The control panel of a wrapping robot needs a frame that joins it to the domed plastic cover and closes the opening round it. Panel and frame together form a hinged lid.

Datum is the console's centre, with x along its long axis, y up the slope and z outward. The panel is an oval steel plate, 426 x 324 mm and 2 mm thick, its face at z -7. Six of the M4 studs behind it are for the frame: at x ±167, y ±89, and at x 0, y ±153. With screen and switches it weighs about 2.5 kg.

The cover's opening is an oval of 490 x 388 mm, plus a lock slot down to y -230; hide both. Leave the 80 x 14 mm hand slot at y -266 open. A lock with a 16 mm barrel goes at y -218, square to the skin. Follow the cover's surface, supplied as data. 300 a year.

The frame must lie on a doubly curved cover, which suits a formed sheet; at 300 a year one forming tool is enough. I use 3 mm ABS, vacuum-formed and trimmed on a router. Its inner face follows the cover with 0.15 mm of gap.

A dish in the middle takes the panel. Its walls slope at 45°, so the sheet is not drawn thin and comes off the tool easily, and its rim is rounded to 10 mm. The panel lies on an 18 mm ledge with 0.5 mm of play round it. The stud holes are 5.5 mm for M4, to allow for shrinkage; washers cover them.

The outline is part of a circle of 321 mm radius with a flatter lower edge at y -285 and 70 mm corners, so it covers opening and lock slot. A notch 36 mm deep in the lower edge leaves the hand slot free. The lock's hole is 16.2 mm.

CAD program (build123d, mm):

```python
"""Console surround."""

import math
from functools import cache
from build123d import *

def polar(radius, angle, about=(0, 0)):
    return about[0] + radius * math.cos(math.radians(angle)), about[1] + radius * math.sin(math.radians(angle))


CLEAR = {3: 3.4, 4: 4.5, 5: 5.5, 6: 6.6, 8: 9, 10: 11}
DOME_ROWS = [  # the whole cover, one row a level, in the robot's frame (x left, y rear, z up); columns as dome_ring names them
    (190, 385, -246, -372, -392, -250, 568, 494, 34, 90, -170, 8),
    (300, 379, -240, -360, -386, -248, 560, 486, 36, 90, -176, 8),
    (410, 373, -234, -330, -376, -246, 540, 462, 42, 88, -182, 8),
    (490, 369, -230, -296, -364, -244, 512, 428, 50, 84, -186, 10),
    (550, 362, -227, -266, -348, -242, 484, 394, 60, 80, -189, 16),
    (590, 344, -225, -246, -334, -242, 458, 374, 68, 78, -191, 24),
    (630, 308, -222, -226, -315, -242, 430, 356, 72, 76, -193, 36),
    (680, 255, -210, -210, -284, -234, 388, 332, 72, 74, -176, 50),
    (740, 190, -184, -184, -232, -200, 328, 292, 72, 72, -130, 50),
    (790, 137, -150, -150, -168, -144, 266, 240, 66, 66, -76, 50),
    (826, 98, -108, -108, -102, -82, 204, 184, 56, 56, -22, 40),
    (848, 58, -60, -60, -34, -22, 138, 126, 36, 36, 20, 22),
    (856, 16, -16, -16, 30, 33, 74, 71, 10, 10, 46, 6),
]
CONSOLE_AT, CONSOLE_SLOPE = (209, 44, 708), 43
CONSOLE = Plane(CONSOLE_AT, x_dir=(0, 1, 0), z_dir=(math.sin(math.radians(CONSOLE_SLOPE)), 0, math.cos(math.radians(CONSOLE_SLOPE))))
SURROUND_T, SEAT_GAP = 3, 0.15
SURROUND_R, SURROUND_Y, SURROUND_LOW, SURROUND_LOW_R, SURROUND_CORNER = 321, -93, -285, 800, 70
NOTCH_R, NOTCH_DEPTH = 120, 36
OVAL_A, OVAL_B, OVAL_END_R = 213, 162, 135
PANEL_TOP = -7
PANEL_T = 2
PANEL_LEDGE = 18
PANEL_STUDS = [*[(i * 167, j * 89) for i in (-1, 1) for j in (-1, 1)], *[(0, j * (OVAL_B - PANEL_LEDGE / 2)) for j in (-1, 1)]]  # flush under the paint
LATCH_Y = -218
LOCK_D = 16


def oval(grow):
    """The console's four-centre oval, grown all round."""
    a, b, r = OVAL_A + grow, OVAL_B + grow, OVAL_END_R + grow
    big = (a * a + b * b - 2 * a * r) / (2 * (b - r))
    x, y = polar(r, math.degrees(math.atan2(big - b, a - r)), (a - r, 0))
    ring = [(x, -y), (a, 0), (x, y), (0, b), (-x, y), (-a, 0), (-x, -y), (0, -b), (x, -y)]
    return Face(Wire([Edge.make_three_point_arc(*ring[k:k + 3]) for k in range(0, 8, 2)]))


def facing(point, way):
    """A place at point with its z along way."""
    return Location(Plane(point, z_dir=way))


def even_rows(rows, count):
    """Rows at even steps, on curves that pass through the given ones and never overshoot them."""
    steps = [math.dist((a[0], a[1], a[4]), (b[0], b[1], b[4])) for a, b in zip(rows, rows[1:])]
    rates = [[(v - u) / h for u, v in zip(a, b)] for a, b, h in zip(rows, rows[1:], steps)]
    slopes = [rates[0], *([2 * p * q / (p + q) if p * q > 0 else 0 for p, q in zip(a, b)] for a, b in zip(rates, rates[1:])), rates[-1]]
    out = []
    for i in range(count):
        s, k = i * sum(steps) / (count - 1), 0
        while k < len(steps) - 1 and s > steps[k]:
            s, k = s - steps[k], k + 1
        t, h = s / steps[k], steps[k]
        out.append([(1 + 2 * t) * (1 - t) ** 2 * a + t * (1 - t) ** 2 * h * p + t * t * (3 - 2 * t) * b + t * t * (t - 1) * h * q
                    for a, b, p, q in zip(rows[k], rows[k + 1], slopes[k], slopes[k + 1])])
    return out


def dome_ring(z, left, right, ear, nose, front, tail, rear, front_blend, rear_blend, bay, bay_slant):
    """One level of the dome as a chain of curves, each (start, corner, end)."""
    def toward(a, b, d):
        return a + (b - a).normalized() * d
    def bow(x, apex, corner):
        return apex + (corner - apex) * (x / left) ** 2
    def slope(x, apex, corner):
        return 2 * (corner - apex) * x / left ** 2
    def bow_curve(x0, x1, apex, corner):
        return [Vector(x0, bow(x0, apex, corner), z), Vector((x0 + x1) / 2, bow(x0, apex, corner) + slope(x0, apex, corner) * (x1 - x0) / 2, z), Vector(x1, bow(x1, apex, corner), z)]
    def met(curve, end, x):
        a, b = curve[1], curve[end]
        return a + (b - a) * ((x - a.X) / (b.X - a.X))
    rise = (z - DOME_ROWS[0][0]) / (DOME_ROWS[-1][0] - DOME_ROWS[0][0])
    ear_blend = front_blend * (1 + 1.2 * rise * (1 - rise))
    face = bow_curve(ear + ear_blend, left - front_blend, nose, front)
    back = bow_curve(left - rear_blend, right + rear_blend, tail, rear)
    a, b, c, d = met(face, 2, left), met(back, 0, left), met(back, 2, right), met(face, 0, ear)
    e, f = Vector(ear, bay, z), Vector(right, bay + bay_slant, z)
    lip = cove = min((f - e).length * 0.4, 24)
    corners = [face, [face[2], a, toward(a, b, front_blend)], [toward(b, a, rear_blend), b, back[0]], back, [back[2], c, toward(c, f, rear_blend * 0.9)],
               [toward(f, c, cove), f, toward(f, e, cove)], [toward(e, f, lip), e, toward(e, d, min(lip, (e.Y - d.Y) * 0.3))], [toward(d, e, (e.Y - d.Y) * 0.6), d, face[0]]]
    chain = []
    for k, curve in enumerate(corners):
        chain.append(curve)
        following = corners[(k + 1) % len(corners)][0]
        if following is not curve[2]:
            chain.append([curve[2], (curve[2] + following) / 2, following])
    return chain


@cache
def dome(inset=0.0):
    """The solid inside the dome's skin, moved in by inset."""
    rings = [dome_ring(*row) for row in even_rows(DOME_ROWS, 30)]
    spots = [[p for a, b, c in ring for p in (a, (a + b * 2 + c) / 4)] for ring in rings]
    wires = []
    for k, ring in enumerate(rings):
        along = [t for a, b, c in ring for t in (b - a, c - a)]
        up = [q - p for p, q in zip(spots[max(k - 1, 0)], spots[min(k + 1, len(rings) - 1)])]
        moved = [p - t.cross(u).normalized() * inset for p, t, u in zip(spots[k], along, up)]
        if k in (0, len(rings) - 1):
            moved = [Vector(p.X, p.Y, spots[k][0].Z - inset * (k > 0)) for p in moved]
        ends = moved[2::2] + moved[:1]
        wires.append(Wire([Edge.make_bezier(a, m * 2 - (a + c) / 2, c) for a, m, c in zip(moved[::2], moved[1::2], ends)]))
    return Solid.make_loft(wires)


def on_dome(start, way, inset=0.0):
    """Where a line from outside meets the skin, and the skin's normal there."""
    return min(dome(inset).find_intersection_points(Axis(start, way)), key=lambda hit: (hit[0] - Vector(start)).length)


@cache
def latch_place():
    return facing(*on_dome(CONSOLE.from_local_coords((0, LATCH_Y, 200)), -CONSOLE.z_dir))


def surround_outline():
    with BuildSketch(mode=Mode.PRIVATE) as sketch:
        with Locations(Pos(0, SURROUND_Y) * Rot(0, 0, -90)):
            Circle(SURROUND_R)
        with Locations((0, SURROUND_LOW + SURROUND_LOW_R)):
            Circle(SURROUND_LOW_R, mode=Mode.INTERSECT)
        fillet(sketch.vertices(), SURROUND_CORNER)
        with Locations((0, SURROUND_LOW + NOTCH_DEPTH - NOTCH_R)):
            Circle(NOTCH_R, mode=Mode.SUBTRACT)
        fillet(sketch.vertices().sort_by(Axis.Y)[:2], 12)
    return sketch.sketch


def surround_body(depth):
    """The dome under the surround with the panel's dish sunk in it, depth below the surround's outer face."""
    floor, grow = PANEL_TOP - PANEL_T - depth, 0.5 + depth * math.tan(math.radians(22.5))
    dish = Solid.make_loft([Pos(0, 0, floor + rise) * oval(grow + rise).outer_wire() for rise in (0, 35)], ruled=True)
    body = CONSOLE.to_local_coords(dome(depth - SURROUND_T - SEAT_GAP)).cut(dish)
    return body.fillet(10 - depth, [e for e in body.edges() if all(p.Z > floor + 1 and math.hypot(p.X / (OVAL_A + 34), p.Y / (OVAL_B + 34)) < 1 for p in (e @ 0, e @ 1))
                                    and (e @ 0.5).Z > floor + 1])


@cache
def make_surround():
    with BuildPart() as part:
        add(surround_body(0))
        add(surround_body(SURROUND_T), mode=Mode.SUBTRACT)
        extrude(Plane.XY.offset(-90) * (surround_outline() - oval(-PANEL_LEDGE)), 130, mode=Mode.INTERSECT)
        with Locations(*PANEL_STUDS):
            Hole(CLEAR[5] / 2)
        with Locations(CONSOLE.location.inverse() * latch_place()):
            Cylinder(LOCK_D / 2 + 0.1, 20, mode=Mode.SUBTRACT)
    return part.part


result = make_surround()
```
